To set the mesh of pinion and rack, a fitter pulls the gearbox's mounting plate across a robot carriage with an M8 x 50 screw; this part is what the screw pulls against. It stands on the carriage's top, on two M6 threads 28 mm apart and 14 deep. The mounting plate's edge is 14 mm away, moves 2.5 either way, and has an M8 thread 20 deep, 10 above the carriage and midway between the M6 threads. A lock nut 6.8 high sits in that gap. If the plate's clamps slip, the teeth pull with 1.6 kN. One per track, 150 a year.

A small solid block does this, sawn from 20 mm square S235 bar to 46 mm and drilled from two sides. At 20 thick it leaves 16 mm of the draw screw in the plate's thread. The 9 mm cross hole lies 10 up, so the screw pulls straight. The M6 heads sink 7 mm, which keeps them out of a key's way, and 4.5 mm of steel remains between their counterbores and the cross hole. If the clamps slip, 1.6 kN acts 10 mm above the foot and adds about 0.8 kN to each M6 screw. Two screws at 9 kN each hold about 2.2 kN by friction at 0.12, so the block doesn't slide. The edges are tumbled and the block is zinc-plated.

The part in build123d (millimetres):

```python
"""Draw block."""

from build123d import *

SIDES = (-1, 1)
CLEAR = {4: 4.5, 5: 5.5, 6: 6.6, 8: 9, 10: 11, 12: 13.5, 16: 17.5}
COUNTERBORE = {6: (11, 7), 8: (15, 9), 10: (18, 11), 16: (28, 18)}  # diameter, depth
SEAT_T = 20
DRAW_W = 20
DRAW_L = 46
DRAW_PITCH = 28
LOW = (Align.CENTER, Align.CENTER, Align.MIN)


def turned(outline):
    """A solid of revolution about z from (radius, z) corners."""
    with BuildPart() as p:
        with BuildSketch(Plane.XZ):
            Polygon(*outline, align=None)
        revolve(axis=Axis.Z)
    return p.part


def screw_hole(size, through, sink=None):
    """The room of a counterbored clearance hole, downward from z = 0."""
    d, deep = COUNTERBORE[size][0], sink or COUNTERBORE[size][1]
    return turned([(0, 0), (d / 2, 0), (d / 2, -deep), (CLEAR[size] / 2, -deep), (CLEAR[size] / 2, -through), (0, -through)])


def facing(at, way):
    """A place whose z points the given way."""
    return Plane(at, z_dir=way).location


with BuildPart() as p:
    Box(DRAW_W, DRAW_L, SEAT_T, align=LOW)
    with Locations(*[(0, s * DRAW_PITCH / 2, SEAT_T) for s in SIDES]):
        add(screw_hole(6, SEAT_T), mode=Mode.SUBTRACT)
    with Locations(facing((0, 0, SEAT_T / 2), (1, 0, 0))):
        Hole(CLEAR[8] / 2, DRAW_W)

result = p.part
```
